A slider's slot is shut by a still steel band, 16 x 0.1, that rises through the moving table. We need the piece at each end of the table that lays it down again. Lengths are from the table's end face, heights from the bed.

The band leaves the table near height 36.4 and must lie on the body, height 33, by 17 mm out. Its last curve has a 32 mm radius, and it may not be bent tighter. The body's top is 27 wide. The table offers two M2 threads, 4.9 deep, 14.4 either side of centre at height 36.3.

A small band guide stands against the table, with wings 20 wide, 1.5 long and 1.2 high from height 33.5, and this piece must keep it in place. Tool plates may overhang at height 40. Keep within 16 mm length and 45 mm width. 20,000 a year.

The band slides under this piece on every stroke, so it is acetal, which runs well on steel. It is injection moulded with the draw along the screws.

The underside is a shoe that follows the band's own 32 mm radius, 0.25 above it. It guides the band down without forcing a tighter bend. Four flutes in the shoe keep the wall near 2.2, so it does not sink, and they hold grease.

The body is 15 long and tapers from 39.4 to 37.4 wide. Its top is at 39.6 or lower, so an overhanging tool plate clears it. Underneath it stays 0.35 or more above the slider's body.

Two M2 screws pass cored holes with a 2.2 mm web under each head, which also keeps the walls thin. A recess 20.4 wide and 1.7 deep at the table face shuts in the guide's wings with 0.2 play.

The model, in build123d:

```python
"""Band holder."""

from build123d import *

WIDTH = 40
BODY_H = 33
TABLE_L = 40
TABLE_UNDER = 33.5
PASSAGE_W = 17
PASSAGE_Z = 36
BAND_T = 0.1
BAND_R = 32
TROUGH_X = 37  # from the table's middle to where the band lies down
WING_L, WING_W, WING_H, WING_PLAY = 1.5, 20, 1.2, 0.2  # the holder shuts the guide's wings in
HOLDER_L, HOLDER_R = 15, 1.2
HOLDER_W, HOLDER_TOP = (39.4, 37.4), (39.6, 39.1)  # at the root and at the nose
RAMP_START, RAMP_W, RAMP_ANGLE, LIP_SETBACK = 2, 17.2, 12, 0.4
SHOE_GAP = 0.25  # the holder's underside follows the band and lays it down
SHOE_FLUTES, SHOE_FLUTE_W, SHOE_FLUTE_PITCH, SHOE_WALL = 4, 2.4, 4.7, 2.2
HOLDER_HOLES, HOLDER_SINK_D, HOLDER_SINK = [(y, 36.3) for y in (-14.4, 14.4)], 4.4, 2.4
HOLDER_CORE, HOLDER_WEB, HOLDER_BORE = (6.8, 2.8), 2.2, 2.2
ON_BASE = (Align.CENTER, Align.MIN)


def across(x):
    """The cross plane at x; its sketch coordinates are y and z."""
    return Plane.YZ.offset(x)


def facing(x, points, way=1):
    """Places on a cross face that looks away from the table, along +X (1), or toward it (-1)."""
    return [Location((x, y, z), (0, 90 * way, 0)) for y, z in points]


def symmetric(half):
    """A closed outline from the corners of its right half."""
    return half + [(-y, z) for y, z in reversed(half)]


def holder_hollow():
    """The room for the rising band, under the curved shoe that lays it down."""
    with BuildPart() as hollow:
        with BuildSketch(across(0)), Locations((0, TABLE_UNDER)):
            Rectangle(PASSAGE_W + 0.5, PASSAGE_W)
        extrude(amount=HOLDER_L, taper=1)
        with BuildSketch(Plane.XZ), Locations((TROUGH_X - TABLE_L / 2, BODY_H + BAND_T + SHOE_GAP + BAND_R)):
            Circle(BAND_R)
        extrude(amount=WIDTH, both=True, mode=Mode.SUBTRACT)
        with BuildSketch(ramp_plane().offset(-RAMP_START)), Locations((0, -SHOE_WALL)):
            with GridLocations(SHOE_FLUTE_PITCH, 0, SHOE_FLUTES, 1):  # flutes keep the wall even and hold grease
                Rectangle(SHOE_FLUTE_W, 4, align=(Align.CENTER, Align.MAX))
        extrude(amount=HOLDER_L - 2.5, taper=1)
    return hollow.part


def ramp_plane():
    return Plane(Location((RAMP_START, 0, HOLDER_TOP[0] - 0.05), (0, RAMP_ANGLE, 0)) * Plane.YZ.location)


lip, ramp, hollow = HOLDER_L - LIP_SETBACK, ramp_plane(), holder_hollow()
with BuildPart() as holder:
    for x, width, top, under in zip((0, HOLDER_L), HOLDER_W, HOLDER_TOP, (TABLE_UNDER - 0.15, TABLE_UNDER)):
        with BuildSketch(across(x)), Locations((0, under)):
            Rectangle(width, top - under, align=ON_BASE)
    loft()
    fillet(holder.edges().filter_by(lambda e: e.center().X > 1 and e.center().Z > TABLE_UNDER + 1), HOLDER_R)
    with BuildSketch(ramp.offset(-1)):
        Polygon(*symmetric([(RAMP_W / 2, 0), (RAMP_W / 2 + 2, 3)]), align=None)
    with BuildSketch(ramp.offset(HOLDER_L)):
        Polygon(*symmetric([(RAMP_W / 2 - 1.4, 0), (RAMP_W / 2 + 0.6, 3)]), align=None)
    loft(mode=Mode.SUBTRACT)
    with BuildSketch(across(HOLDER_L)), Locations((0, PASSAGE_Z)):
        Rectangle(RAMP_W + 0.6, 10)
    extrude(amount=-LIP_SETBACK, taper=10, mode=Mode.SUBTRACT)
    nose = holder.edges().filter_by(lambda e: e.center().X > lip - 0.1 and abs(e.center().Y) < 1)
    fillet(nose.sort_by(Axis.Z)[-1], 0.8)
    add(hollow, mode=Mode.SUBTRACT)
    with BuildSketch(across(0)), Locations((0, TABLE_UNDER)):
        Rectangle(WING_W + 2 * WING_PLAY, 2 * (WING_H + WING_PLAY))
    extrude(amount=WING_L + WING_PLAY, mode=Mode.SUBTRACT)
    with BuildSketch(across(0)), Locations(*HOLDER_HOLES):
        SlotOverall(*HOLDER_CORE)
    extrude(amount=HOLDER_L - HOLDER_SINK - HOLDER_WEB, taper=1, mode=Mode.SUBTRACT)
    with BuildSketch(across(HOLDER_L)), Locations(*HOLDER_HOLES):
        Circle(HOLDER_SINK_D / 2)
    extrude(amount=-HOLDER_SINK, taper=1, mode=Mode.SUBTRACT)
    with Locations(*facing(0, HOLDER_HOLES)):
        Hole(HOLDER_BORE / 2)

result = holder.part
```
